A regulator's rubber diaphragm needs a stiff backing that passes the load spring's force into it. The datum is the face against the rubber; all depths are below it.

The spring is 25 mm outside and 17 mm inside. Its end rests at 2.5 mm and pushes with up to 680 N, or 880 N under excess pressure. It must stay centred, as nothing else guides the moving group. A fastener with a 4 mm shank passes through the middle and is headed over at 5 mm depth.

The housing round the part is 44 mm in diameter down to 5.5 mm, then narrows as a 45° cone to 30 mm. Under excess pressure the part must come to rest on that cone after sinking 1 mm, with up to 1.2 kN on it. The rubber rolls between this part and the 44 mm wall, so leave it about 5 mm all round. We make 20,000 a year.

Every wall can run straight along one axis, which suits pressing and sintering in steel; the part is then blackened.

The disc is 34 mm across, leaving 5 mm for the roll, and 2.5 mm thick. The rim facing the rubber is relieved by 0.7 mm so that the rubber eases over it. A 16.5 mm hub enters the spring's 17 mm bore and centres it. The hub is 5 mm deep, which gives the fastener its length, and has a 4.1 mm hole.

A skirt makes the stop. At 34 mm diameter the housing's cone lies 10.5 mm below the datum, so a skirt ending at 9.5 mm lands after exactly 1 mm. Its 2 mm wall has about 200 mm² of section, so 1.2 kN gives 6 MPa. Inside, 30 mm clears the spring by 2.5 mm a side.

The model, in FreeCAD:

```python
"""Diaphragm plate."""

import FreeCAD as App
import Part
from FreeCAD import Vector

EDGE, LEAD = 0.3, 0.7  # fillet at the foot of skirt and hub; depth of the rim's relief
RUN = 0.1
CHAMBER_D = 44
DROP = 1
SLIP_T = 0.5
PLATE_D, PLATE_T, PLATE_WALL, PLATE_HUB_D, PLATE_HUB_L = 34, 2.5, 2, 16.5, 5
PAD_TAIL = 4
BONNET_STEP = 5
PLATE_H = SLIP_T + BONNET_STEP + (CHAMBER_D - PLATE_D) / 2 - DROP


def rod(d, z0, z1):
    return Part.makeCylinder(d / 2, z1 - z0, Vector(0, 0, z0))


def spun(*corners):
    """A solid of revolution through (diameter, z)."""
    points = [Vector(d / 2, 0, z) for d, z in corners]
    profile = Part.Face(Part.makePolygon(points + points[:1]))
    return profile.revolve(Vector(0, 0, 0), Vector(0, 0, 1), 360)


inside = PLATE_D - 2 * PLATE_WALL
plate = rod(PLATE_D, -PLATE_H, 0)  # the skirt stops on the housing's cone
plate = plate.cut(rod(inside, -PLATE_H, -PLATE_T))
plate = plate.fuse(rod(PLATE_HUB_D, -PLATE_HUB_L, 0)).removeSplitter()  # centres the spring
feet = [
    e
    for e in plate.Edges
    if isinstance(e.Curve, Part.Circle) and abs(e.CenterOfMass.z + PLATE_T) < 0.005
]
plate = plate.makeFillet(EDGE, feet)
plate = plate.cut(
    spun((PLATE_D - 3, 0), (PLATE_D - 0.5, -LEAD), (PLATE_D, -LEAD), (PLATE_D, 0))
)  # eases the rubber over the rim
plate = plate.cut(rod(PAD_TAIL + RUN, -PLATE_HUB_L, 0))

result = plate
Part.show(result)
```
